An anodised aluminium rail tilts between two steel ears, and this part gives it a pivot that can't wear loose or shift sideways under a squeegee that presses down on the bottle with 30 N. From the rail's middle, the ears' faces are at ±22.5 mm, each to within 0.012 mm either way; the rail has a bore of 8.985 to 9.000 mm between -13.5 and +13.5 mm, with 13 mm wide recesses outside that. A shoulder screw comes through each ear: its 6 mm shoulder enters the part by 6.5 mm, followed by 9.5 mm of M5 end, and once the tilt is set the two screws pull the ears against the part's ends. The product uses one, 200 a year.

The part has two fits to make: tight in the rail, and as long as the gap between the ears.

The shank is 9.02 mm, js7, over the 27 mm of the bore. That is 0.012 to 0.043 mm tight, so every pair grips. Ahead of this the shank is 8.9 mm and slides in before pressing starts. An 11 mm head fits the recess and stops the pressing at the right depth.

The length is 44.96 mm. The 0.04 mm of play is there to let it drop between the ears, which spring shut on it when the screws are tightened. Both ends are held to ±0.012 mm, and so are the ears' faces: together they can take 0.048 mm, so the tightest pair is 0.008 mm too tight to drop in. Before the part is made, its length must be limited to 44.936 to 44.960 mm, which leaves at least 0.016 mm of play.

Each end has a 6 mm reamed pilot 7.5 mm deep, 1 mm deeper than the shoulder reaches, so the screw's head bears first. The M5 thread behind it ends 17.5 mm in. It is turned from C45, which takes the screws' clamping far better than the rail's aluminium.

The part in FreeCAD (millimetres):

```python
"""Trunnion."""

import FreeCAD as App
import Part
from FreeCAD import Vector

PITCH = {5: 0.8, 6: 1, 8: 1.25, 10: 1.5}
CORE = {5: 4.2, 6: 5, 8: 6.8, 10: 8.5}
LEAD_IN = 0.3
RUN = 0.04  # end play between the ears, taken off the length
END_NOTCH_W = 45
PIVOT_D = 6
TRUNNION_D = 9
TRUNNION_PRESS = 0.02
TRUNNION_HEAD_D = 11
TRUNNION_SEAT = 13.5
TRUNNION_PILOT, TRUNNION_TAP = 7.5, 17.5  # the shoulders stay 1 off the pilots' floors, so that the heads bear
TRUNNION_END = (END_NOTCH_W - RUN) / 2
ABOVE = Vector(0, 0, 1)
BELOW = Vector(0, 0, -1)


def drilled(part, point, normal, d, depth):
    return part.cut(Part.makeCylinder(d / 2, depth, point, -normal))


def seat(part, point, normal, d, depth):
    """A hole with a lead-in."""
    part = drilled(part, point, normal, d, depth)
    return part.cut(Part.makeCone(d / 2 + LEAD_IN, d / 2, LEAD_IN, point, -normal))


def tapped(part, point, normal, d, depth):
    """A blind thread, drilled three pitches deeper."""
    part = seat(part, point, normal, d, depth)
    return drilled(part, point, normal, CORE[d], depth + 3 * PITCH[d])


def turned(*runs):
    """A solid revolved about z, from runs of (diameter, z)."""
    points = [Vector(d / 2, 0, z) for run in runs for d, z in run]
    section = Part.Face(Part.makePolygon(points + points[:1]))
    return section.revolve(Vector(0, 0, 0), Vector(0, 0, 1), 360)


TRUNNION_SHANK = [(TRUNNION_D - 0.1 - 2 * LEAD_IN, TRUNNION_END), (TRUNNION_D - 0.1, TRUNNION_END - LEAD_IN), (TRUNNION_D - 0.1, TRUNNION_SEAT + 1), (TRUNNION_D + TRUNNION_PRESS, TRUNNION_SEAT),
                  (TRUNNION_D + TRUNNION_PRESS, -TRUNNION_SEAT), (TRUNNION_HEAD_D, -TRUNNION_SEAT)]
TRUNNION_HEAD = [(TRUNNION_HEAD_D - 2 * LEAD_IN, -TRUNNION_END), (TRUNNION_HEAD_D, LEAD_IN - TRUNNION_END)]

trunnion = turned([(0, TRUNNION_END)], TRUNNION_SHANK, TRUNNION_HEAD[::-1], [(0, -TRUNNION_END)])
for end in (ABOVE, BELOW):
    point = Vector(0, 0, end.z * TRUNNION_END)
    trunnion = seat(trunnion, point, end, PIVOT_D, TRUNNION_PILOT)
    trunnion = tapped(trunnion, point, end, 5, TRUNNION_TAP)

result = trunnion
Part.show(result)
```
